Users watch the syringe of an injector through this door and open it by hand, by 210°. The datum is the hinge axis at the opening's sill. The opening is 237 mm high and lies to the left: 70 mm wide at the foot, then bounded by a round boss of 26.5 mm radius, centred 56.8 mm left and 37 mm up, and 44 mm wide above. The housing's face is 2.8 mm in front of the axis low down; at 88 mm it steps out to 13.8 mm, and from there it slopes to 27.8 mm at 112 mm and above. Its right front corner is cut back aslant, from 17.8 mm left of the axis at the upper face to 1.4 mm left and 2.5 mm behind the axis. Two 2 mm hinge pins stand in lugs that leave 5 to 237.4 mm free. A steel catch waits 35.3 mm left and 147 mm up, 20.8 mm in front; four signal lights start 36.8 mm left and 187.5 mm up, at 10 mm pitch. A knob turns 1 mm below the sill. A sensor 36.8 mm left and 178.5 mm up must detect the shut door. 4,000 a year.

The door must be seen through and take knocks, so it is smoked polycarbonate, moulded in a polished two-part tool. Strong solvents can craze it; spills have to be wiped off.

It follows the housing: a flat leaf below and a hollow hood above, 2.3 mm thick, with 0.4 mm of gap to the opening. Beside the round boss, where the leaf is narrow, it is 3.3 mm thick. The hood narrows below the lights into a handle. The foot stays 0.5 mm above the sill, clear of the knob.

Such a leaf would flex when pulled by one edge. An upright rib 5 mm deep runs beside the hinge, and another, 4 mm deep, along the foot.

Two knuckles, 7 mm high, fill the ends of the space between the lugs with 0.4 mm to spare. Their holes are drilled to 2.1 mm. A boss inside holds a 6 x 3 mm magnet against the catch, and a shallow seat takes a 5 mm magnet for the sensor. In front of each light the wall is 0.4 mm thinner.

CAD program (build123d, mm):

```python
"""Door. The hinge axis stands at x = 43.8, y = 3.8 and the opening's sill at z = 78; the front is toward -y."""

import functools
import math
from build123d import *

DRAFT = 0.6  # mouldings
PLAY = 0.2  # between mouldings
LIFT_X = -13
LIFT_Z = 115
HEIGHT = 420
COLUMN_X = 45.5
FRONT_Y = -24
BOSS_Y = -10
COLUMN_Y = 1
SLOPE_Z, STEP_Z = (166, 190), 165.4
BOSS_SIDE_X = 2.5
LOBE_R = 26.5
NOTCH_X, SILL_Z, DOOR_TOP, JAMB_Y = -26.5, 78, 315, 6.3
SLANT = ((26, FRONT_Y), (42.4, JAMB_Y))  # the cut-back front right corner; a narrow land follows it
LIGHT_X = 7
LIGHT_Z = 265.5
LIGHT_PITCH = 10
SENSE_Z = 256.5
CATCH_Y = -14
CATCH_T = 3
HINGE_X, HINGE_Y, HINGE_R, HINGE_PIN, LUG_H, KNUCKLE_H = 43.8, 3.8, 2.3, 2, 5, 7
DOOR_T = 2.3
DOOR_GAP = 0.4
DOOR_EDGE_X, HANDLE_X, HOOD_Z = 41.2, 20.5, (238, 257)
MAGNET_D, MAGNET_T, DOOR_MAGNET = 6, 3, (8.5, 225)
SENSE_MAGNET = (5, 0.8)
DOOR_FOOT_Z = 78.5  # 1.5 over the knob
DOOR_RIB, DOOR_RIB_H = (35, 36.6, 80.5, 249), 5
HANDLE_RIB, HANDLE_RIB_H = (2, 19.5, 210.3, 211.7), 6
DOOR_WINDOW = (5.6, 0.4)  # in front of each light: square, deep
DOOR_SILL_RIB, DOOR_SILL_RIB_H = (-23, 36, 80.7, 82.3), 4
DOOR_WAIST, DOOR_WAIST_T = (16.4, 40, 79.5, 162), 1  # the leaf is so much thicker beside the lobe
ADD, CUT, KEEP = Mode.ADD, Mode.SUBTRACT, Mode.INTERSECT
FAR = 100  # past any face


def level(z):
    """Plan (x, y); pads rise."""
    return Plane.XY.offset(z)


def front(y):
    """Front view (x, z); pads come forward."""
    return Plane.XZ.offset(-y)


def side(x):
    """Side view (y, z); pads go to the right."""
    return Plane.YZ.offset(x)


def outline(plane, points, inset=0.0, radius=0.0):
    with BuildSketch(plane) as sketch:
        turn = sum(a[0] * b[1] - a[1] * b[0] for a, b in zip(points, [*points[1:], points[0]]))
        Polygon(*(points if turn > 0 else points[::-1]), align=None)
        if inset:
            offset(amount=-inset, kind=Kind.INTERSECTION)
        if radius:
            fillet(sketch.vertices(), radius)
    return sketch.sketch


def rect(plane, u0, u1, v0, v1, radius=0.0):
    return outline(plane, [(u0, v0), (u1, v0), (u1, v1), (u0, v1)], radius=radius)


def discs(plane, d, *places):
    with BuildSketch(plane) as sketch:
        with Locations(*(places or [(0, 0)])):
            Circle(d / 2)
    return sketch.sketch


def pad(sketch, amount, slope=0.0, mode=ADD):
    """Extrudes a sketch; its sides lean in by slope degrees."""
    solids = []
    for face in sketch.faces():
        way = face.normal_at() * math.copysign(1, amount)
        solid = Solid.extrude(face, way * abs(amount))
        if slope:
            solid = solid.draft([f for f in solid.faces() if abs(f.normal_at().dot(way)) < 1e-6], Plane(face.center(), z_dir=way), slope)
        solids.append(solid)
    add(solids, mode=mode)


def around(middle, size):
    return middle - size / 2, middle + size / 2


LIGHTS = [(LIGHT_X, LIGHT_Z + k * LIGHT_PITCH) for k in range(4)]
KNUCKLES_Z = (SILL_Z + LUG_H, DOOR_TOP - KNUCKLE_H)


def slant_plan(z, inset):
    """All that lies behind the front face, the slanted corner and its land."""
    return outline(level(z), [(-FAR, FRONT_Y), *SLANT, (FAR, JAMB_Y), (FAR, FAR), (-FAR, FAR)], inset)


def brow(x, inset, toe=COLUMN_Y):
    """All that lies behind the front face, the slope under it and the column's face."""
    low = SILL_Z / 2
    steps = [(COLUMN_Y, low + 10), (toe, low), (toe, -FAR)] if toe != COLUMN_Y else [(toe, -FAR)]
    return outline(side(x), [(FAR, -FAR), (FAR, HEIGHT + FAR), (FRONT_Y, HEIGHT + FAR), (FRONT_Y, SLOPE_Z[1]), (BOSS_Y, SLOPE_Z[0]), (COLUMN_Y, STEP_Z), *steps], inset)


def doorway(y, grow=0.0):
    """The door's outline as the cover's edge gives it; grow moves that edge into the opening."""
    r, x = LOBE_R + grow, BOSS_SIDE_X + grow
    meet = (x, LIFT_Z + math.sqrt(r * r - (x - LIFT_X) ** 2))
    with BuildSketch(front(y)) as sketch:
        with BuildLine():
            Polyline((LIFT_X, LIFT_Z - r), (NOTCH_X + grow, LIFT_Z - r), (NOTCH_X + grow, SILL_Z - 20), (FAR, SILL_Z - 20), (FAR, DOOR_TOP - grow), (grow, DOOR_TOP - grow), (grow, SLOPE_Z[0] + 3), (x, SLOPE_Z[0] + 0.5), meet)
            ThreePointArc(meet, (LIFT_X + r, LIFT_Z), (LIFT_X, LIFT_Z - r))
        face = make_face().faces()[0]
        if face.normal_at().Z < 0:
            add(-face, mode=Mode.REPLACE)
    return sketch.sketch


@functools.cache
def door_skin(inset=0.0):
    """The door's outside as a solid: a flat leaf, a hood over the lights, and a handle under it."""
    rear = COLUMN_Y + DOOR_T
    with BuildPart() as body:
        hood = [(-10, SLOPE_Z[0] - 20), (HANDLE_X + 0.6, SLOPE_Z[0] - 20), (HANDLE_X + 0.6, HOOD_Z[0]), (COLUMN_X + 5, HOOD_Z[1] + 6), (COLUMN_X + 5, DOOR_TOP + 10), (-10, DOOR_TOP + 10)]
        pad(outline(front(rear), hood, inset), rear - FRONT_Y + 1, 1)
        pad(brow(-FAR, inset), 2 * FAR, mode=KEEP)
        pad(slant_plan(0, inset), HEIGHT, mode=KEEP)
        if inset < DOOR_T:
            pad(rect(front(rear), NOTCH_X - 1, COLUMN_X, 0, DOOR_TOP + 10), DOOR_T - inset)
    return body.part


def door_moulding():
    with BuildPart() as door:
        add(door_skin())
        add(door_skin(DOOR_T), mode=CUT)
        pad(doorway(COLUMN_Y + DOOR_T, DOOR_GAP), FAR / 3, DRAFT, KEEP)
        pad(rect(front(COLUMN_Y + DOOR_T), -FAR, DOOR_EDGE_X, DOOR_FOOT_Z, HEIGHT), FAR / 3, DRAFT, KEEP)
        for z in KNUCKLES_Z:
            pad(discs(level(z), 2 * HINGE_R, (HINGE_X, HINGE_Y)), KNUCKLE_H)
            pad(rect(level(z), DOOR_EDGE_X - 2, HINGE_X, HINGE_Y - HINGE_R, COLUMN_Y + DOOR_T), KNUCKLE_H)
        for rib, high in ((DOOR_RIB, DOOR_RIB_H), (DOOR_SILL_RIB, DOOR_SILL_RIB_H), (DOOR_WAIST, DOOR_WAIST_T)):
            pad(rect(front(COLUMN_Y + DOOR_T), *rib), -high, 1)
        inner, face = FRONT_Y + DOOR_T, CATCH_Y - CATCH_T
        pad(rect(front(inner), *HANDLE_RIB), -HANDLE_RIB_H, 1)
        for x, z in LIGHTS:
            pad(rect(front(FRONT_Y), *around(x, DOOR_WINDOW[0]), *around(z, DOOR_WINDOW[0])), -DOOR_WINDOW[1], 10, CUT)
        pad(discs(front(inner), MAGNET_D + 3, DOOR_MAGNET), inner - face + PLAY, 1)
        pad(discs(front(face), MAGNET_D + 0.05, DOOR_MAGNET), MAGNET_T, mode=CUT)
        pad(discs(front(face - MAGNET_T), MAGNET_D - 1, DOOR_MAGNET), face - MAGNET_T - inner, 1, CUT)
        pad(discs(front(inner), SENSE_MAGNET[0] + 0.05, (LIGHT_X, SENSE_Z)), SENSE_MAGNET[1], mode=CUT)
    return door.part


with BuildPart() as door:
    add(door_moulding())
    for z in KNUCKLES_Z:
        pad(discs(level(z), HINGE_PIN + 0.1, (HINGE_X, HINGE_Y)), KNUCKLE_H, mode=CUT)

result = door.part
```
